Each of the four motors on a micro quadcopter needs a fixed part that holds stator and bearings on one axis. That makes 6,000 a year. Heights are from the mounting face.

- It stands on a 2 mm plate, held by three M1.4 x 4 screws from below on a 6.6 mm circle.
- Two ball bearings, 1.5 x 4 x 1.2 mm, are glued in: one from the mounting face up, one with its top at 6.2 mm, where the shaft's shoulder runs.
- The stator has a 5.0 mm bore and is 2 mm high, with its underside at 3.1 mm. Its coils hang 0.6 mm lower. It is glued on.
- The rotor's ring turns outside, 12.6 mm in bore, from 2.7 mm up.
- Torque reaches 4.8 mN m and thrust 0.93 N, at up to 72,000 rpm. The stator then sheds some 9 W.

At 72,000 rpm the two bearings and the stator must share one axis, so this is a lathe part. 7075 aluminium keeps thin walls strong and leads heat away from the stator. After turning, three lugs are milled and tapped, and the part is black anodised.

A tube of 4.98 mm carries the stator, with 0.02 mm left for glue, and a 5.8 mm hub below gives it a shoulder at 3.1 mm. Inside, each end has a 4.02 mm seat, 1.2 mm deep, with a small lead-in. The 3.5 mm bore between them leaves a shoulder for each bearing, and their centres stand 5 mm apart. The tube's wall at the upper seat is 0.48 mm.

The lugs are 2.8 mm across and 2 mm high. The screws come 2 mm through the plate and need all of that thread, and the coils still clear the lugs by 0.5 mm.

Each hole reaches 0.3 mm in under the hub. If it ended there at 2 mm, level with the lugs, the tap's lead would have no room, and a screw would bottom before its head clamps the plate. So the three holes are drilled and tapped on through the hub's flank, out at its shoulder at 3.1 mm. This leaves 0.85 mm of wall to the 3.5 mm bore, and only three small notches in the stator's shoulder.

The model, in CadQuery:

```python
"""Motor base."""

import math
import cadquery as cq

M14 = 1.4
MOTOR_HOLE_CIRCLE = 6.6  # three M1.4 on a 6.6 mm circle
LUG_D, LUG_H, BASE_HUB_D, TUBE_D, TUBE_TOP, TUBE_BORE = 2.8, 2.0, 5.8, 5.0, 6.2, 3.5
LUG_BLEND = 1.25
BEARING_D = 4.0
BEARING_H = 1.2
GLUE_GAP = 0.02
STATOR_Z = 3.1


def polar(radius, angle):
    return radius * math.cos(math.radians(angle)), radius * math.sin(math.radians(angle))


def turned(profile):
    """A half section (radius, z), drawn in the XZ plane and revolved about Z."""
    return cq.Workplane("XZ").polyline(profile).close().revolve(360, (0, 0, 0), (0, 1, 0))


MOTOR_HOLES = [polar(MOTOR_HOLE_CIRCLE / 2, 120 * k) for k in range(3)]


def base_flange():
    hub = cq.Workplane("XY").circle(BASE_HUB_D / 2).extrude(LUG_H)
    lugs = cq.Workplane("XY").pushPoints(MOTOR_HOLES).circle(LUG_D / 2).extrude(LUG_H)
    return (
        hub.union(lugs)
        .edges("|Z")
        .filter(lambda e: abs(math.hypot(e.Center().x, e.Center().y) - BASE_HUB_D / 2) < 0.01)
        .fillet(LUG_BLEND)
    )


seat = (BEARING_D + GLUE_GAP) / 2
base = (
    base_flange()
    .union(cq.Workplane("XY").circle(BASE_HUB_D / 2).extrude(STATOR_Z))
    .union(cq.Workplane("XY").circle((TUBE_D - GLUE_GAP) / 2).extrude(TUBE_TOP))
)
# A bearing seat with a lead-in at each end of the bore
base = base.cut(turned([
    (0, 0), (seat + 0.1, 0), (seat, 0.1), (seat, BEARING_H), (TUBE_BORE / 2, BEARING_H), (TUBE_BORE / 2, TUBE_TOP - BEARING_H),
    (seat, TUBE_TOP - BEARING_H), (seat, TUBE_TOP - 0.1), (seat + 0.1, TUBE_TOP), (0, TUBE_TOP),
]))
# Tapped on through the hub's flank, so that the tap's lead runs out at the stator's shoulder
base = base.cut(cq.Workplane("XY").pushPoints(MOTOR_HOLES).circle(M14 / 2).extrude(STATOR_Z))

result = base
```
